The drives of a leg exoskeleton end in a round aluminium housing that needs a removable cover over its circuit board. The housing's rim is 92 outside and 86 inside. Flush with the rim stand three posts with M3 threads, 8 deep, on a radius of 39 and 120 degrees apart. The board lies 12 below the rim. At the hips the cover faces a frame rail, and the gap there must stay safe for fingers, so nothing may stand more than 5 beyond the rim. Hands and clothing brush against it. With four drives in each machine, 400 a year are needed.

A flat disc does the job, as rim and posts already lie in one plane. I cut it by laser from 3.04 mm 6061 sheet, 92 across to match the housing.

Only 5 mm are free outside, and a raised head would catch clothing, so the three M3 screws are countersunk. The sinks are 1.7 deep and leave 1.4 of straight hole beneath; a much thinner sheet would end in a sharp edge there. M3 x 8 screws then reach 5 into the posts, short of the thread's 8. The outer edge has a 0.8 chamfer, because it is what hands and sleeves meet. After drilling and chamfering, the disc is anodised. A turned lid with a locating lip would cost more and gain nothing, since the three screws already centre it.

The model, in OpenSCAD:

```openscad
// Motor lid.

$fn = 180;

T30 = 3.04;
SCREW = 3;
CLEAR = 3.4;  // ISO 273 medium
MOTOR_D = 92;
TIE_R = 39;
LID_T = T30;
LID_EDGE = 0.8;
eps = 0.01;

// A through hole with its countersink in the top face.
module countersink() {
    size = (2.24 * SCREW - CLEAR) / 2;  // ISO 10642
    translate([0, 0, -eps])
        cylinder(d = CLEAR, h = LID_T + 2 * eps);
    translate([0, 0, LID_T - size])
        cylinder(r1 = CLEAR / 2, r2 = CLEAR / 2 + size + eps, h = size + eps);
}

module standoffs() {
    for (k = [0 : 2])
        rotate([0, 0, 90 + 360 * k / 3])
            translate([TIE_R, 0, 0])
                children();
}

module lid_blank() {
    rotate_extrude()
        polygon([
            [0, 0],
            [MOTOR_D / 2, 0],
            [MOTOR_D / 2, LID_T - LID_EDGE],
            [MOTOR_D / 2 - LID_EDGE, LID_T],
            [0, LID_T]
        ]);
}

difference() {
    lid_blank();
    standoffs() countersink();
}
```
